Beneath a mower's aluminium floor, an arm that feels the ground swings on a 4 x 40 mm spring pin, and this part, one a year, hangs both the pin and a switch from the floor. The pin's axis lies along the way of travel, 12 mm under the floor; the arm is 24 mm wide there, and its cam reaches 15 mm behind the axis. The switch, 20 mm wide, 9.5 mm deep and 6.4 mm thick, must have its plunger at the axis's height, with its two screw holes 9.5 mm apart and 20.5 mm behind the axis. If the arm's shoe catches, 130 N acts along the pin's direction 100 mm from the axis, amid wet grass; a wall stands 35 mm from the arm's middle.

Pin and switch must keep their distance for the cam to work, so one printed piece holds both. ASA suits the weather. It prints on its floor face, and both lugs are then drilled in line.

The lugs stand 25 mm apart, which gives the arm 0.5 mm each side. The 40 mm pin leaves each lug 7.5 mm thick. A caught shoe twists the arm and loads each lug with 130 x 100/32.5 = 400 N, or 400/(4 x 7.5) = 13 MPa under the pin. The lugs taper from 26 mm long to 8 mm at the tip, and end 19 mm below the floor.

Behind them a pad 8.8 mm thick carries the switch: 12 mm less half of its 6.4 mm. Four blind pilots, 8.2 mm deep, take tapping screws through the floor on either side of the pin.

The model, in FreeCAD:

```python
"""Feeler bracket, drawn upside down, as it prints: z = 0 is the face against the floor's underside, and Z points down in use.

The pin lies along Y, and the switch sits toward -X. FLOOR_TOP and FEELER_Z are heights above the ground.
"""

import FreeCAD as App
import Part
from FreeCAD import Vector

TAPPER_PILOT = 2.7
TAPPER_DEPTH = 8.2
FLOOR_T = 2
FLOOR_TOP = 63
FLOOR_UNDER = FLOOR_TOP - FLOOR_T
LIFT_W = 6.4
LIFT_H = 10
LIFT_PRESSED = 2
LIFT_HOLES = ((-4.75, -6.5), (4.75, -6.5))
LIFT_PILOT = 1.7
FEELER_Z = 49
FEELER_W = 24
FEELER_PLAY = 0.5
CAM_R = 15
FEELER_PIN_D = 4
FEELER_PIN_L = 40
FEELER_LUG_L, FEELER_LUG_TIP, FEELER_LUG_H, FEELER_SCREW_PITCH = 26, 8, 19, 18
FEELER_DEPTH = FLOOR_UNDER - FEELER_Z
FEELER_PAD_H, FEELER_BACK = FEELER_DEPTH - LIFT_W / 2, CAM_R + LIFT_PRESSED + LIFT_H
SIDES = (-1, 1)
FEELER_HOLES = [(k * FEELER_SCREW_PITCH / 2, s * (FEELER_PIN_L + FEELER_W + 2 * FEELER_PLAY) / 4) for k in SIDES for s in SIDES]

profile = [(-FEELER_BACK, 0), (FEELER_LUG_L / 2, 0), (FEELER_LUG_L / 2, FEELER_PAD_H), (FEELER_LUG_TIP / 2, FEELER_LUG_H),
           (-FEELER_LUG_TIP / 2, FEELER_LUG_H), (-FEELER_LUG_L / 2, FEELER_PAD_H), (-FEELER_BACK, FEELER_PAD_H)]
points = [Vector(x, -FEELER_PIN_L / 2, z) for x, z in profile]
bracket = Part.Face(Part.makePolygon(points + points[:1])).extrude(Vector(0, FEELER_PIN_L, 0))

slot_l, slot_w = 2 * (FEELER_BACK - LIFT_H), FEELER_W + 2 * FEELER_PLAY
cuts = [
    Part.makeCylinder(FEELER_PIN_D / 2, FEELER_PIN_L, Vector(0, -FEELER_PIN_L / 2, FEELER_DEPTH), Vector(0, 1, 0)),
    Part.makeBox(slot_l, slot_w, FEELER_LUG_H, Vector(-slot_l / 2, -slot_w / 2, 0)),
]
cuts += [Part.makeCylinder(TAPPER_PILOT / 2, TAPPER_DEPTH, Vector(x, y, 0)) for x, y in FEELER_HOLES]
cuts += [Part.makeCylinder(LIFT_PILOT / 2, FEELER_PAD_H, Vector(-FEELER_BACK - v, u, 0)) for u, v in LIFT_HOLES]
for tool in cuts:
    bracket = bracket.cut(tool)

result = bracket.removeSplitter()
Part.show(result)
```
